- The link between the shoulder and the elbow of a floor-mounted robot arm; 500 a year.
- Datum: the shoulder axis, along x. z runs to the elbow axis, parallel to it at z = 840; y points to the arm's back. The link lies on the -x side.
- Shoulder reducer: flange face at x = -134, 200 mm spigot, 24 M10 on a 226 mm circle. Its gears and pinion screw reach x = -195.
- Elbow reducer: flange face at x = -112, 152 mm spigot, 16 M8 on a 172 mm circle. Its parts reach x = -156.
- Both reducers are open towards the link and need their grease kept in. Each has two M8 grease ports on the link's outer side, shut with set screws.
- A 22 mm cable runs up the outer side in two clamps, at z = 92 and 708, each with two M5 38 mm apart.
- A stop fits a 22 mm hole, 18 mm deep, in a pad on the inner side at y = 12, z = 158.
- Load: 1.6 kNm steady and 4 kNm peak at the shoulder, plus twist, since the payload hangs near x = 0.
- Deflection matters more than weight here.

Bending and twist together call for a closed box. Mine is about 188 × 81 mm at mid-length, with 7 mm walls. Its section modulus is near 140 cm³, so the 4 kNm peak gives about 29 MPa. Strength is ample, and the material is chosen for stiffness: ductile iron has more than twice the modulus of aluminium. A welded box would need the same machining and would warp; at 500 a year a sand pattern pays.

One long core forms the hollow. It rests on prints through three 56 mm openings in the inner wall, near the middle of its width, where bending stress is low.

Each end is a closed cup that holds its reducer's grease, with floors at x = -199 and -162, clear of the pinion screws. Both seats are bored in one set-up, which keeps the axes parallel.

Cast pads on the outer side carry the cable clamps. The inner side has two more pads with M6 threads for equipment.

The model, in CadQuery:

```python
"""Lower arm."""

import math
import cadquery as cq

LOWER_ARM = 840
STOCK, DRAFT = 3, 1.5  # of the sand castings
LEAD = 0.8  # lead-in chamfer of seats
ARM_PARTING, ARM_WALL = 174, 7
SHOULDER_BOSS, ELBOW_BOSS = (250, -134), (190, -112)  # diameter, face
ARM_ROWS = [(0, -111, 113, 156, 232, 2.9), (60, -96, 133, 157, 236, 3.2), (130, -65, 153, 158, 239, 3.8), (250, -25, 171, 158, 241, 4.5), (400, -8, 180, 158, 239, 4.5),
            (520, -10, 170, 152, 230, 4.5), (640, -34, 143, 140, 214, 4.5), (740, -64, 114, 127, 198, 4), (840, -85, 85, 121, 190, 3.4)]
ARM_OPENINGS, OPENING_D = [(70, 252), (85, 437), (57, 618)], 56
ARM_PADS = [(131, 334, -151, -6), (128, 545, -142, 14)]  # y, z, x, turn
ARM_EYE, ARM_LUG = (12, 158, -147), (128, -104)
ARM_CLAMPS = [(120, 92, -248), (104, 708, -230)]  # y, z, x of the pads on the outer side
METRIC = {5: 0.8, 6: 1, 8: 1.25, 10: 1.5}  # pitch
CLAMP_SCREWS = 38
J2_REDUCER, J3_REDUCER = (200, 226, -40, -81), (152, 172, -32, -59)  # body, case bolts, back of the flange, end
CRANK_FACE = 10


def polar(r, angle):
    return r * math.cos(math.radians(angle)), r * math.sin(math.radians(angle))


def facing(way, x=0, y=0, z=0, turn=0):
    """A workplane at x, y, z whose normal points along +X or -X."""
    return cq.Workplane(cq.Plane((x, y, z), (0, *polar(1, turn)), (1 if way == "+X" else -1, 0, 0)))


def oblong(w, h, r=0):
    return [(i * w / 2, j * h / 2, r) for i, j in ((1, 1), (-1, 1), (-1, -1), (1, -1))]


def outline(at, points):
    """A closed wire from corners (x, y) or (x, y, radius)."""
    spots, ends = [cq.Vector(p[0], p[1]) for p in points], []
    for k, point in enumerate(points):
        here, radius = spots[k], point[2] if len(point) > 2 else 0
        if not radius:
            ends.append((here, None, here))
            continue
        a, b = (spots[k - 1] - here).normalized(), (spots[(k + 1) % len(spots)] - here).normalized()
        half = a.getAngle(b) / 2
        run = radius / math.tan(half)
        ends.append((here + a * run, here + (a + b).normalized() * (radius / math.sin(half) - radius), here + b * run))
    at = at.moveTo(ends[-1][2].x, ends[-1][2].y)
    for start, middle, end in ends:
        at = at.lineTo(start.x, start.y)
        if middle is not None:
            at = at.threePointArc(middle, end)
    return at.close()


def rod(d, x0, x1, y=0, z=0):
    """A cylinder along x from x0 to x1."""
    return facing("+X", x0, y, z).circle(d / 2).extrude(x1 - x0)


def spun(points, z):
    """The section (x, r) turned about the joint's axis at height z."""
    return outline(cq.Workplane("XY", origin=(0, 0, z)), points).revolve(360, (0, 0), (1, 0))


def quarter(n):
    """Evenly spaced points on a quarter of |u|^n + |v|^n = 1."""
    fine = [(1, 0), *((math.cos(t) ** (2 / n), math.sin(t) ** (2 / n)) for t in (k * math.pi / 800 for k in range(1, 400))), (0, 1)]
    run = [0]
    for a, b in zip(fine, fine[1:]):
        run.append(run[-1] + math.dist(a, b))
    spots = [(sum(r <= s for r in run) - 1, s) for s in (run[-1] * k / 8 for k in range(1, 8))]
    between = [tuple(p + (q - p) * (s - run[i]) / (run[i + 1] - run[i]) for p, q in zip(fine[i], fine[i + 1])) for i, s in spots]
    return [fine[0], *between, fine[-1]], run[-1] / 8


def girth(row, lean):
    """The closed outline of one row: four quarters that lean in from the middle height by the draft."""
    t, u0, u1, v0, v1, cu, cv, *full = row
    edges = []
    for (u, v), n in zip(((u1, v1), (u0, v1), (u0, v0), (u1, v0)), full):
        a, b, (unit, step) = u - cu, v - cv, quarter(n)
        slant = math.copysign(min(lean * abs(b), 0.5 * abs(a)), a)
        points = [cq.Vector(cu + (a - slant * q) * p, cv + b * q, t) for p, q in unit]
        tangents = [cq.Vector(-slant, b, 0) * step, cq.Vector(slant - a, 0, 0) * step]
        edges.append(cq.Edge.makeSpline(points, tangents=tangents, parameters=list(range(9)), scale=False))
    return cq.Wire.assembleEdges(edges)


def even(rows, count):
    """Rows at even steps, on curves that pass through the given ones and never overshoot them."""
    steps = [math.hypot(b[0] - a[0], max(abs(v - u) for u, v in zip(a[1:5], b[1:5]))) for a, b in zip(rows, rows[1:])]
    rates = [[(v - u) / h for u, v in zip(a, b)] for a, b, h in zip(rows, rows[1:], steps)]
    slopes = [rates[0], *([2 * p * q / (p + q) if p * q > 0 else 0 for p, q in zip(a, b)] for a, b in zip(rates, rates[1:])), rates[-1]]
    out = []
    for i in range(count):
        s, k = i * sum(steps) / (count - 1), 0
        while k < len(steps) - 1 and s > steps[k]:
            s, k = s - steps[k], k + 1
        t, h = s / steps[k], steps[k]
        out.append([(1 + 2 * t) * (1 - t) ** 2 * a + t * (1 - t) ** 2 * h * p + t * t * (3 - 2 * t) * b + t * t * (t - 1) * h * q
                    for a, b, p, q in zip(rows[k], rows[k + 1], slopes[k], slopes[k + 1])])
    return out


def tapped(at, size, depth, over=0.5):
    """Tools for blind tapped holes at the points of a workplane, with the pilot hole below the thread."""
    r, core, deep = size / 2, size - METRIC[size], depth + 2 * METRIC[size]
    tool = (
        cq.Workplane("XZ")
        .polyline([(0, -deep - 0.3 * core), (core / 2, -deep), (core / 2, -depth), (r, -depth), (r, over), (0, over)])
        .close()
        .revolve(360, (0, 0), (0, 1))
        .val()
    )
    return at.eachpoint(lambda spot: tool.moved(spot), useLocalCoordinates=True)


def arm_loft(rows, wall, count):
    """A smooth body through rows (z, y from, y to, depth from, depth to, fullness); with wall, the room inside it."""
    rows = [(t, u0 + wall, u1 - wall, v0 + wall, v1 - wall, (u0 + u1) / 2, ARM_PARTING, n, n, 8, 8) for t, u0, u1, v0, v1, n in rows]
    lean = math.tan(math.radians(DRAFT + 0.5))
    body = cq.Solid.makeLoft([girth(row, lean) for row in even(rows, count)])
    return cq.Workplane(obj=body.moved(cq.Location((0, 0, 0), (0, 0, 1), 90)))


def arm_end(row, way):
    """Rows that close the arm round a joint."""
    z, y0, y1, inner, outer, full = row
    r, y = (y1 - y0) / 2, (y0 + y1) / 2
    return [(z + way * r * math.sin(a), y - r * math.cos(a), y + r * math.cos(a), inner + (ARM_PARTING - inner) * 0.5 * math.sin(a) ** 10,
             ARM_PARTING + (outer - ARM_PARTING) * (1 - 0.97 * math.sin(a) ** full) ** (1 / full), full) for a in map(math.radians, (15, 30, 45, 58, 70, 78, 84))]


def joined(arm, pad, radius):
    """Fuses a pad to the arm and rounds the edges where they meet."""
    own = cq.Compound.makeCompound(pad.edges().vals())

    def meets(edge):
        middle = cq.Vertex.makeVertex(*edge.positionAt(0.5).toTuple())
        return middle.distance(pad.val()) < 0.01 < middle.distance(own)

    return arm.union(pad).edges().filter(meets).fillet(radius)


def arm_outside():
    reach, top = ARM_LUG
    lug = [(*polar(r, a), round_) for r, a, round_ in ((88, -122, 0), (reach, -122, 8), (reach + 4, -106, 100), (reach + 4, -82, 100), (reach, -66, 8), (88, -66, 0))]
    arm = arm_loft(arm_end(ARM_ROWS[0], -1)[::-1] + ARM_ROWS + arm_end(ARM_ROWS[-1], 1), 0, 44)
    for (d, face), z, spigot, floor in ((SHOULDER_BOSS, 0, J2_REDUCER[0], -199), (ELBOW_BOSS, LOWER_ARM, J3_REDUCER[0], -162)):
        arm = arm.union(spun([(-ARM_PARTING - 14, 0), (-ARM_PARTING - 14, d / 2 - 24), (-ARM_PARTING - 1.5, d / 2 + 1, 2), (face + STOCK, d / 2 - 0.5), (face + STOCK, 0)], z))
        arm = arm.cut(spun([(floor, 0), (floor, spigot / 2 - STOCK - 2.5, 4), (face + 9, spigot / 2 - STOCK), (face + 9, 0)], z))
    arm = arm.union(outline(facing("+X", -150, 0, LOWER_ARM), lug).extrude(top + 150, taper=4))
    for y, z, x, turn in ARM_PADS:
        arm = joined(arm, outline(facing("+X", -166, y, z, turn), oblong(26, 84, 6)).extrude(x + 2 + 166, taper=6), 3)
    y, z, x = ARM_EYE
    arm = joined(arm, outline(facing("+X", -166, y, z, -8), oblong(50, 52, 12)).extrude(x + 2 + 166, taper=12), 4)
    for y, z, x in ARM_CLAMPS:
        arm = joined(arm, outline(facing("-X", 2 - ARM_PARTING, y, z), oblong(64, 44, 10)).extrude(2 - ARM_PARTING - x, taper=4), 2)
    return arm


def arm_room():
    room = arm_loft(ARM_ROWS[1:], ARM_WALL, 18)
    for (d, _), z in ((SHOULDER_BOSS, 0), (ELBOW_BOSS, LOWER_ARM)):
        room = room.cut(rod(d + 6, -300, 0, z=z))
    room = room.cut(rod(50, -ARM_PARTING - 2, -100, *ARM_EYE[:2]))
    for y, z in ARM_OPENINGS:
        room = room.union(rod(OPENING_D, -ARM_PARTING, -110, y, z))
    return room


arm = arm_outside().cut(arm_room())

# reducer faces, seats and case screws
for (d, face), z, (body, case_bolts, flange, end), count, size, depth in (
    (SHOULDER_BOSS, 0, J2_REDUCER, 24, 10, 18),
    (ELBOW_BOSS, LOWER_ARM, J3_REDUCER, 16, 8, 16),
):
    deep = flange - end + CRANK_FACE + 3
    arm = arm.cut(rod(d + 6, face, face + 3 * STOCK, z=z))
    arm = arm.cut(spun([(face - deep, 0), (face - deep, body / 2), (face - LEAD, body / 2), (face, body / 2 + LEAD), (face, 0)], z))
    arm = arm.cut(tapped(facing("+X", face, 0, z).polarArray(case_bolts / 2, 180 / count, 360, count), size, depth))

# equipment pads
for y, z, x, turn in ARM_PADS:
    arm = arm.cut(outline(facing("+X", x, y, z, turn), oblong(30, 88, 10)).extrude(STOCK))
    arm = arm.cut(tapped(facing("+X", x, y, z, turn).pushPoints([(0, -25), (0, 25)]), 6, 10))

# stop pad and stop hole
y, z, x = ARM_EYE
arm = arm.cut(rod(62, x, x + STOCK, y, z)).cut(rod(22, x - 18, x, y, z))

# conduit clamps
for y, z, x in ARM_CLAMPS:
    arm = arm.cut(tapped(facing("-X", x, y, z).pushPoints([(-CLAMP_SCREWS / 2, 0), (CLAMP_SCREWS / 2, 0)]), 5, 10))

# grease ways and ports
for x, y, z in ((-230, 45, 0), (-189, 35, LOWER_ARM)):
    arm = arm.cut(facing("+X", x - 3, 0, z).pushPoints([(-y, 0), (y, 0)]).circle(6.75 / 2).extrude(49))
    arm = arm.cut(tapped(facing("-X", x, 0, z).pushPoints([(-y, 0), (y, 0)]), 8, 10, over=3))

result = arm
```
